The front hinge of a small robot's hip needs a shaft. On one side is the leg's bracket with a belt wheel fixed to it; on the other, a wall that stays with the pelvis.

- Datum: the leg bracket's front face, at 0.
- Leg side: one bronze bush runs through bracket and wheel from 0 to 13.28 mm, with a 6 mm bore. The shaft must be fast in it.
- Pelvis side: a bronze bush from 13.38 to 17.78 mm, with a 6 mm bore. The shaft turns in it.
- The shaft goes in from the front after the brackets are together, and must come out the same way for repair.
- Nothing may stand out in front of 0.
- Radial load on the pelvis bush: 200 N in a step, 360 N at stall.
- 4 a year.

Because nothing may stick out in front, the shaft has no head: it is a straight pin, 17.78 mm long, flush with both bushes' outer ends. Medium-strength retaining compound, so that the pin can still be drawn, holds it in the 13.28 mm leg bush, and the last 4.4 mm run free.

One diameter, 5.94 mm, serves both. It leaves a thin gap for the compound and running clearance in the pelvis bush.

To get it out again, the front end has an M3 thread, 4 mm deep, for a puller screw. The hole ends well short of the loaded section.

Bending is greatest where the pin leaves the leg bush, 2.3 mm from the middle of the other one. At stall, 360 × 2.3 = 830 N mm on a 5.94 mm section makes 40 MPa, little for stainless steel 303.

The pin is faced to length from 6.35 mm bar, tapped, and ground all along for a smooth journal.

CAD program (FreeCAD, mm):

```python
"""Hip pivot. Fast in the bush of the leg bracket and wheel; its tip runs in the pelvis side's bush."""

import FreeCAD as App
import Part
from FreeCAD import Vector

T = 2.28
LEAD = 0.3
M3 = 3
PITCH = {2: 0.4, 3: 0.5, 4: 0.7, 6: 1}
PLAY, TIGHT = 0.06, 0.04  # off a running shaft, on a pressed bush; pressing closes a bush by up to 0.03
AXLE = 6
BUSH_SEAT = 8
BUSH_FLANGE = 1.8
BELT_W = 9
FACE = BELT_W + 1
RIM = 1
CHEEK_Y = -35
HIP_TEETH_Y = CHEEK_Y + T + RIM + FACE
HIP_FRONT = HIP_TEETH_Y + BUSH_FLANGE + 0.1


def tap_drill(d, depth):
    """Core diameter and its depth under a blind thread."""
    return d - PITCH[d], depth + 3 * PITCH[d]


def blind_tap(d, depth):
    core, drilled = tap_drill(d, depth)
    thread = Part.makeCylinder(d / 2, depth)
    drill = Part.makeCylinder(core / 2, drilled)
    tip = Part.makeCone(core / 2, 0, 0.3 * core, Vector(0, 0, drilled))
    return thread.multiFuse([drill, tip]).removeSplitter()


def length_of(steps):
    return sum(step[1] for step in steps)


SHAFT = AXLE - PLAY
AXLE_BUSH = [(10, BUSH_FLANGE), (BUSH_SEAT + TIGHT, 2.6)]
HIP_PIVOT = [(SHAFT, HIP_FRONT - BUSH_FLANGE + length_of(AXLE_BUSH) - CHEEK_Y)]
PULLER_THREAD = 4

pivot = Part.makeCylinder(SHAFT / 2, length_of(HIP_PIVOT))
pivot = pivot.makeChamfer(LEAD, [e for e in pivot.Edges if isinstance(e.Curve, Part.Circle)])
pivot = pivot.cut(blind_tap(M3, PULLER_THREAD))

result = pivot
Part.show(result)
```
